Four planets push on this ring, which turns with the shell of a drum motor and hands its torque down to the next ring. Heights count from the key ends of that lower ring, on which it sits.

- Planets: acetal, 20 teeth, module 1.5, 20°, on a 30 mm radius; their teeth lie between 13.7 and 21.7.
- Lower ring: 12 keys at 30°, 3 mm wide at their ends, standing out from a body about 100.5 mm across to about 107 mm. They may be used down to -8. Gate marks of up to 0.5 mm stand on its end face, inside the keys.
- Shell: 107.6 mm steel bore, which alone centres the ring. Leave room for growth in warm oil.
- A carrier 76 mm across turns inside, from 1.5 up.
- A cover lies at 22.5.
- Torque: 2 Nm, or 3.4 Nm in a jam.
- Yearly need: 20,000.

The load is small: in a jam each planet gives 3.4 Nm / 4 / 45 mm = 19 N, or about 5 MPa at the root of a tooth 8 mm wide. Moulded glass-filled nylon carries that and needs no cutting.

The ring has 60 teeth, only where the planets run. Below them the bore opens to about 94 mm, clear of the carrier.

A skirt up to 3 mm thick reaches 8 mm down over the lower ring. Its 12 slots are 3.3 mm wide at their closed ends, so they drop over the keys easily. The ring then sits on the key ends, and a recess 0.7 mm deep inside them clears the gate marks.

The skirt is 107.2 mm across, which leaves 0.2 mm all round in the shell for growth. Above it the wall steps in to about 100.5 mm, which keeps 3.4 mm behind the tooth roots. Twelve ribs stiffen this upper part. They stand 0.3 to 0.6 mm off the bore, so it is the skirt that centres the ring.

The part in CadQuery (millimetres):

```python
"""Ring gear."""

from math import acos, cos, degrees, pi, radians, sin, tan
import cadquery as cq

RIB_T = 3
MODULE = 1.5
PRESSURE = 20
BACKLASH = 0.2
RING_Z = 60
PLANET_W = 8
PLANET_HUB = 10
GATE_ROOM = 0.7
RUN = 0.2
GAP = 1.5
WALL = 3
CARRIER_H = 11
RING_D = 100.5
KEY_D = 107.2
KEYS = 12
KEY_L = 8
KEY_PLAY = 0.3
HUB_OUT = (PLANET_HUB - PLANET_W) / 2
DRAFT = tan(radians(1))


def polar(radius, angle):
    return radius * cos(radians(angle)), radius * sin(radians(angle))


def revolved(*corners):
    """A solid about z, from its section's corners: (r, z)."""
    return cq.Workplane("XZ").polyline(corners).close().revolve(360, (0, 0), (0, 1))


def ribs(count, inner, outer, foot, top, width=RIB_T):
    """Radial bars with draft, which narrow from their foot to that width at the top."""
    return (
        cq.Workplane("XY", origin=(0, 0, foot))
        .polarArray((inner + outer) / 2, 0, 360, count)
        .rect(outer - inner, width + 2 * (top - foot) * DRAFT)
        .extrude(top - foot, taper=1)
    )


def gear_room(teeth, foot, height):
    """The room inside a ring gear: involute teeth with round roots, the first on +x."""
    angle, pitch_r = radians(PRESSURE), MODULE * teeth / 2
    base = pitch_r * cos(angle)
    thick = MODULE * pi / 2 + BACKLASH / 2
    low = pitch_r - 0.8 * MODULE
    high, tip = pitch_r + 1.1 * MODULE, pitch_r + 1.25 * MODULE

    def flank(r, middle, side):
        roll = acos(base / r)
        return polar(r, middle + side * degrees(thick / 2 / pitch_r + tan(angle) - angle - tan(roll) + roll))

    step, mid = 360 / teeth, (2 * low + high) / 3
    outline = cq.Workplane("XY", origin=(0, 0, foot)).moveTo(*flank(low, 0, -1))
    for a in [k * step for k in range(teeth)]:
        outline = (
            outline.threePointArc(flank(mid, a, -1), flank(high, a, -1))
            .threePointArc(polar(tip, a), flank(high, a, 1))
            .threePointArc(flank(mid, a, 1), flank(low, a, 1))
            .threePointArc(polar(low, a + step / 2), flank(low, a + step, -1))
        )
    return outline.close().extrude(height)


def keyed_wall(foot, top, key=RIB_T):
    """The wall above the skirt, with ribs outside that stiffen it and stay clear of the shell's bore."""
    wall = revolved((0, foot), (RING_D / 2 + (top - foot) * DRAFT, foot), (RING_D / 2, top), (0, top))
    return wall.union(ribs(KEYS, RING_D / 2 - 2, KEY_D / 2 - 0.1, foot, top, key))


length = GAP + CARRIER_H + RUN + HUB_OUT + PLANET_W
width = PLANET_W
room = gear_room(RING_Z, length - width, width).rotate((0, 0, 0), (0, 0, 1), 180 / RING_Z)

r, root = KEY_D / 2, MODULE * (RING_Z / 2 + 1.25)
bore = revolved((0, 0), (root + 0.4, 0), (root + 0.15, length - width), (0, length - width))

result = (
    revolved((0, 0), (r - WALL, 0), (r - WALL + 0.2, -KEY_L), (r - 0.2, -KEY_L), (r, WALL), (0, WALL))
    .cut(ribs(KEYS, RING_D / 2 - 1, r + 1, -KEY_L, 0, RIB_T + KEY_PLAY))
    .union(keyed_wall(WALL, length))
    .cut(bore)
    .cut(cq.Workplane("XY").circle(RING_D / 2).extrude(GATE_ROOM))  # clears the gate marks of the ring below; this ring sits on that one's keys
    .cut(room)
)
```
